To tension a belt, its idler moves along a slot in a 12 mm aluminium deck. We need the piece on top of the deck that a jack screw pushes, and that takes the idler's pin along.

Datum: deck top, at the pin's axis. The slot is 10.5 wide and lets the pin travel 20 mm. The pin is 10 mm in diameter and ends 24 mm above the deck; its upper 20 mm are M10. An M10 nut, 8.4 high and 16 across flats, clamps pin and piece to the deck once the belt is tight. The jack screw is M6, lies along the slot 7.5 mm above the deck, and pushes with up to 1 kN. Adjusted rarely, under a cover. 120 pieces a year.

The piece is a push block and a thick washer in one. I saw it from 25 x 12 mm S235 flat bar and drill one hole; nothing else is needed.

At 25 mm square it rests on more than 7 mm of deck on each side of the 10.5 mm slot, so the nut's clamping force doesn't fall on the slot's edges. It also gives the 16 mm nut a full seat.

The height of 12 mm suits both screws. The M6 jack screw meets the side between 4.5 and 10.5 mm up, wholly on the face, and its chamfered tip, 4.8 mm across, presses with 1,000 / 18.1 = 55 N/mm2, far below the 235 N/mm2 at which S235 yields. Above the block, the 8.4 mm nut still leaves 3.6 mm of pin standing out.

The hole is 10.2 mm: the pin drops in by hand, yet follows the block with little play. Steel keeps the screw's tip from digging in. It is blackened.

The part in build123d (millimetres):

```python
"""Idler slider."""

from collections import namedtuple
from build123d import *

Bearing = namedtuple("Bearing", "bore outer width ring")
B6000 = Bearing(10, 26, 8, 15.1)
SLIDER_S = 25
SLIDER_T = 12
DOWN = (Align.CENTER, Align.CENTER, Align.MAX)


def both(offset, middle=0):
    return [middle - offset, middle + offset]


def drill(seats, d, depth, start=0):
    """Holes that run down from the seats, in the part being built."""
    with Locations(*[seat * Pos(0, 0, -start) for seat in seats]):
        Cylinder(d / 2, depth, align=DOWN, mode=Mode.SUBTRACT)


def block(xs, ys, zs, mode=Mode.ADD):
    """A box between these limits, in the part being built."""
    with Locations((sum(xs) / 2, sum(ys) / 2, sum(zs) / 2)):
        Box(abs(xs[1] - xs[0]), abs(ys[1] - ys[0]), abs(zs[1] - zs[0]), mode=mode)


with BuildPart() as slider:  # the jack screw pushes it, and the idler's pin with it
    block(both(SLIDER_S / 2), both(SLIDER_S / 2), (0, SLIDER_T))
    drill([Pos(0, 0, SLIDER_T)], B6000.bore + 0.2, SLIDER_T)

result = slider.part
```
